- A cylinder pushes a forklift's fork frame sideways; this part joins its rod to the frame.
- Datum: the frame's back face. The rod's eye has its upright axis 75 mm behind it.
- Eye: 48 across, 30 wide, with a spherical bearing. Pin: 25 across, 61.5 long under its head, with a shim of 1 mm.
- The part stands between two horizontal bars, 80 mm apart, centred on the eye. It can go in only from behind, once the frame hangs in place.
- A fixed cheek stands 102 mm to one side of the pin. The part travels 50 mm each way.
- Force: 35 kN along the cylinder, if the frame jams at full pressure.
- 200 a year.

The eye needs support on both sides, so the lug is a clevis. It is flame-cut from 65 mm S355 plate, with 3 mm to spare at the foot. The foot is milled flat, because the bolts pull it against the frame. Both broad faces are milled to a height of 60 mm, because rolled plate can be over 1 mm too thick for the pin. Then the slot is milled, the pin hole reamed and the bolt holes tapped.

The pin sets the height: 60 mm plus the shim leaves 0.5 mm of end play. This also passes between the bars with 10 mm above and below. The slot is 31 mm wide and leaves 4 mm behind the eye. Its two ears are 14.5 mm thick, and 35 kN presses on the pin's holes with 48 MPa.

The foot is 80 mm wide, so it clears the cheek by 12 at the end of travel. Two M16 bolts come through the frame into threads 44 mm apart. A jam bends the joint with 35 kN x 75 mm = 2.6 kN m, which loads one bolt with about 39 kN. Towards the eye, the lug tapers to a round nose.

The model, in FreeCAD:

```python
"""Shift lug. A clevis for the rod's eye; it is bolted on between the bars once the frame hangs.

Drawn in the truck's axes: x runs forward, y to the left, z up from the floor.
The frame's back face is x = 1515; the eye's axis stands at x = 1440, y = -134, and its middle is at z = 340.
"""

import FreeCAD as App
import Part
from FreeCAD import Vector

BOTH = (1, -1)
FAR = (-3000, 3000)
LUG_RISE = 40
LUG_GAP = 31
PIN_D = 25
EYE_D = 48
FRAME_X = (1515, 1560)
CHEEK_Y = (236, 261)
UPPER_BAR_Z = (380, 500)
LOWER_BAR_Z = (180, 300)
CARRIAGE_MID = (LOWER_BAR_Z[1] + UPPER_BAR_Z[0]) / 2
SHIFT_X = 1440
SHIFT_EYES = 330
SHIFT_LUG_W = 80
SHIFT_LUG_H = 60
SHIFT_PINS_Y, SHIFT_SLOT_X = (CHEEK_Y[0] - LUG_RISE, CHEEK_Y[0] - LUG_RISE - SHIFT_EYES), SHIFT_X + EYE_D / 2 + 4
EX, EZ = Vector(1, 0, 0), Vector(0, 0, 1)


def left_and_right(half):
    """An outline from its half."""
    return half + [(x, -y) for x, y in half[::-1]]


def blind_holes(face, depth, d, places):
    """Tapped holes from a face; a negative depth goes against the axis."""
    low = min(face, face + depth)
    return [Part.makeCylinder(d / 2, abs(depth), Vector(low, y, z), EX) for y, z in places]


LUG_BOLTS = [(SHIFT_PINS_Y[1] + s * 22, CARRIAGE_MID) for s in BOTH]


def shift_lug_blank():
    half = [(FRAME_X[0], SHIFT_LUG_W / 2), (SHIFT_SLOT_X + 10, SHIFT_LUG_W / 2), (SHIFT_X - 28, 26)]
    bottom = CARRIAGE_MID - SHIFT_LUG_H / 2
    points = [Vector(x, SHIFT_PINS_Y[1] + y, bottom) for x, y in left_and_right(half)]
    blank = Part.Face(Part.makePolygon(points + points[:1])).extrude(EZ * SHIFT_LUG_H)
    # Only the upright edges have their centres at mid-height
    for x, r in ((half[1][0], 20), (half[2][0], 26)):
        corners = [
            e for e in blank.Edges
            if abs(e.CenterOfMass.x - x) < 1e-3 and abs(e.CenterOfMass.z - CARRIAGE_MID) < 1e-3
        ]
        blank = blank.makeFillet(r, corners)
    return blank


slot = Part.makeBox(SHIFT_SLOT_X, FAR[1] - FAR[0], LUG_GAP, Vector(0, FAR[0], CARRIAGE_MID - LUG_GAP / 2))
pin_hole = Part.makeCylinder(PIN_D / 2, FAR[1] - FAR[0], Vector(SHIFT_X, SHIFT_PINS_Y[1], FAR[0]), EZ)

result = shift_lug_blank().cut(slot).cut(pin_hole)
for hole in blind_holes(FRAME_X[0], -34, 16, LUG_BOLTS):
    result = result.cut(hole)

Part.show(result)
```
